A walk-behind carrier is steered by a tiller on an upright column. For transport the tiller must lock straight ahead. Design the fixed half of that lock.

The column turns in a fixed steel tube of 48 mm outside diameter. A sprung 10 mm pin moves with the tiller. When straight, it stands 70 mm ahead of the column's axis and 58 mm to the left. Its housing ends 3 mm below the tube's top; the extended pin reaches 13 mm below it. The tiller swings 25 degrees each way, and 7 more as the brakes wear. If released early, the pin must not drop past the part anywhere in that swing.

Allow for a 300 N shove at the grip, 1,225 mm from the axis. It works outdoors, and we need 30 a year.

The pin runs on a radius of √(70² + 58²) = 90.9 mm, so the shove becomes 300 × 1,225 / 90.9 = 4.0 kN. An 8 mm plate of S355 takes this at 51 MPa in the hole. It fits between the housing and the pin's full reach.

The outline is an arc 24 mm wide on the pin's radius, covering 32 degrees each way. A pin let go early rides on it until it finds the 10.4 mm hole. A tapering neck joins the arc to the tube, where a cut-out of 48 mm diameter seats it for welding. There the neck is about 35 mm wide: 4.0 kN × 67 mm gives roughly 165 MPa.

Laser cutting makes arc, hole and seat in one pass. The plate is powder coated with the frame.

CAD program (CadQuery, mm):

```python
"""Lock plate. Its arc lies under the lock pin through the whole swing.

The origin is on the column's axis, at the plate's underside, 12 mm below the tube's top; x points ahead, y left and z up.
"""

import math
import cadquery as cq


def sin(angle):
    return math.sin(math.radians(angle))


def cos(angle):
    return math.cos(math.radians(angle))


SWING = 25
HEAD_TUBE = (48, 6)
OVERSWING = 7
LOCK_T = 8
LOCK_AT = (70, 58)
LOCK_D = 10

# local x runs from the column's axis to the lock pin
plan = cq.Plane(origin=(0, 0, 0), xDir=(*LOCK_AT, 0), normal=(0, 0, 1))
reach = math.hypot(*LOCK_AT)


def belted(x, r, u, q):
    """The outline of a band round two circles on the local x axis, at x with radius r and at u with radius q."""
    out = math.degrees(math.acos((r - q) / (u - x)))
    return (
        cq.Workplane(plan)
        .moveTo(x + r * cos(out), -r * sin(out))
        .lineTo(u + q * cos(out), -q * sin(out))
        .threePointArc((u + q, 0), (u + q * cos(out), q * sin(out)))
        .lineTo(x + r * cos(out), r * sin(out))
        .threePointArc((x - r, 0), (x + r * cos(out), -r * sin(out)))
        .close()
    )


def slot_arc(radius, way, width):
    """The outline of a round-ended slot along an arc that reaches way degrees to each side of local x."""
    outer, inner = radius + width / 2, radius - width / 2
    return (
        cq.Workplane(plan)
        .moveTo(outer * cos(way), -outer * sin(way))
        .threePointArc((outer, 0), (outer * cos(way), outer * sin(way)))
        .threePointArc(
            (radius * cos(way) - width / 2 * sin(way), radius * sin(way) + width / 2 * cos(way)),
            (inner * cos(way), inner * sin(way)),
        )
        .threePointArc((inner, 0), (inner * cos(way), -inner * sin(way)))
        .threePointArc(
            (radius * cos(way) - width / 2 * sin(way), -radius * sin(way) - width / 2 * cos(way)),
            (outer * cos(way), -outer * sin(way)),
        )
        .close()
    )


arm = belted(reach / 4, 18, reach, 10).extrude(LOCK_T)
arc = slot_arc(reach, SWING + OVERSWING, LOCK_D + 14).extrude(LOCK_T)
column = cq.Workplane(plan).circle(HEAD_TUBE[0] / 2).extrude(LOCK_T)
pin = cq.Workplane(plan).center(reach, 0).circle((LOCK_D + 0.4) / 2).extrude(LOCK_T)

result = arm.union(arc).cut(column).cut(pin)
```
